- Turns a small hydraulic motor's rotation into the rocking of a water lance, at up to 6 turns a second.
- Datum: the motor end, on the axis of rotation.
- Two ball bearings, already seated in their brackets: 25 x 52 x 15 from 0 to 15 mm, and 50 x 80 x 16 from 53 to 69. The crank goes in from the far side.
- The motor's 16 mm shaft reaches 28 in. It has a 6 mm cross hole at 23.
- At the far end a stud carries the link, 9 off the axis. It has a 20 mm pilot, 6 long, and an M16 thread behind it.
- The motor stalls at 50 N m. The link then pulls with 5.6 kN when it is square to the throw, and with more toward the dead centres: 11 kN at 30 degrees from them. It pulls 14 beyond the crank's end.
- Spray. 40 a year.

The link pulls beyond the end of the crank, and the motor's shaft must not feel it. The two journals take it: 8.0 kN on the large bearing and 2.4 on the small one, with the link square to the throw. If the lance jams 30 degrees from a dead centre, that doubles to 16 and 4.8, and 16 is all that the large bearing bears standing still. Closer in, only the lance's own spring limits the pull, so a large bearing that runs rough after a jam must be renewed.

It is turned from 42CrMo4 bar, 70 mm long. The far journal is 50 mm, as the stud's pilot reaches 19 from the axis and so still has 6 mm of wall. The body between is 44, which slips through the large bearing on the way in. A 31 mm shoulder meets only the inner ring of the small one.

The shaft's bore is 16, and 29 deep. A 6 mm cross pin drives it: 50 N m on 16 mm is 3.1 kN a side, or 110 MPa in shear.

The stud's seat is bored on the mill at 9 mm throw, 7 deep, with the M16 thread below. The pilot takes the side load and the thread only clamps.

The part in build123d (millimetres):

```python
"""Crank. It runs on a journal at each end; the link's trunnion stands off its axis by the throw."""

import math
from build123d import *

PITCH = {3: 0.5, 4: 0.7, 5: 0.8, 6: 1, 8: 1.25, 10: 1.5, 12: 1.75, 16: 2, 20: 2.5, 22: 1.5, 30: 2, 33: 2, 48: 2}
BEARINGS = {"3004": (20, 42, 16, 27), "6205": (25, 52, 15, 33.6), "6010": (50, 80, 16, 60), "LM11949": (19.05, 45.24, 15.49, 30)}  # bore, outside, width, inner ring
SHAFT_FIT = 0.01
SEAT_FIT = 0.02
FORE = (1, 0, 0)
UP = (0, 0, 1)
DOWN = (0, 0, -1)
THROW = 9
CRANK_L = 70
CRANK_PIN_AT = 23
CRANK_JOURNAL_L = 18
CRANK_D = 44
CRANK_BORE = (16, 29)
CRANK_PIN_D = 6
PILOT_DEEP = 7
TRUNNION_THREAD = 18


def outline(*corners, mode=Mode.ADD):
    """A polygon in the open sketch. A third number rounds that corner, or chamfers it if it is negative."""
    points, edges = [Vector(c[0], c[1]) for c in corners], []
    ends = []
    for k, corner in enumerate(corners):
        here, size = points[k], corner[2] if len(corner) > 2 else 0
        back, on = (points[k - 1] - here).normalized(), (points[(k + 1) % len(points)] - here).normalized()
        half = math.acos(max(-1, min(1, back.dot(on)))) / 2
        leg = size / math.tan(half) if size > 0 else -size
        ends.append((here + back * leg, here + on * leg))
        if size > 0:
            edges.append(Edge.make_three_point_arc(ends[k][0], here + (back + on).normalized() * (size / math.sin(half) - size), ends[k][1]))
        elif size < 0:
            edges.append(Edge.make_line(*ends[k]))
    edges += [Edge.make_line(ends[k - 1][1], ends[k][0]) for k in range(len(ends)) if (ends[k - 1][1] - ends[k][0]).length > 1e-6]
    add(Face(Wire(edges)), mode=mode)


def boss(d, start, way, length, mode=Mode.ADD):
    """A round boss, or a bore, from a point along a direction."""
    add(Solid.make_cylinder(d / 2, length, Plane(Vector(start), z_dir=Vector(way))), mode=mode)


def bore(d, start, way, depth):
    boss(d, start, way, depth, Mode.SUBTRACT)


def drilled(d, start, way, depth):
    """A blind hole that ends in the drill's point."""
    bore(d, start, way, depth)
    add(Solid.make_cone(d / 2, 0, 0.3 * d, Plane(Vector(start) + Vector(way) * depth, z_dir=Vector(way))), mode=Mode.SUBTRACT)


def tapped(d, start, way, depth):
    """A blind thread, with its core hole two pitches deeper."""
    drilled(round(d - PITCH[d] + 0.01, 1), start, way, depth + 2 * PITCH[d])
    bore(d, start, way, depth)


def trunnion_seat(start, way):
    """A pilot, and the thread behind it."""
    tapped(16, start, way, PILOT_DEEP + TRUNNION_THREAD)
    bore(BEARINGS["3004"][0], start, way, PILOT_DEEP)


small, large = (BEARINGS[size][0] / 2 + SHAFT_FIT / 2 for size in ("6205", "6010"))
width, step = BEARINGS["6205"][2], CRANK_L - CRANK_JOURNAL_L
with BuildPart() as crank:
    with BuildSketch(Plane.XZ):
        outline((0, 0), (small, 0, -0.6), (small, width), (15.5, width), (15.5, width + 1), (CRANK_D / 2, width + 1), (CRANK_D / 2, step), (large, step, -0.6),
                (large, CRANK_L, -0.6), (0, CRANK_L))
    revolve(axis=Axis.Z)
    bore(CRANK_BORE[0], (0, 0, 0), UP, CRANK_BORE[1])
    drilled(CRANK_BORE[0] - 0.5, (0, 0, 0), UP, CRANK_BORE[1] + 1)
    bore(CRANK_PIN_D - SEAT_FIT, (-CRANK_D / 2, 0, CRANK_PIN_AT), FORE, CRANK_D)
    trunnion_seat((THROW, 0, CRANK_L), DOWN)

result = crank.part
```
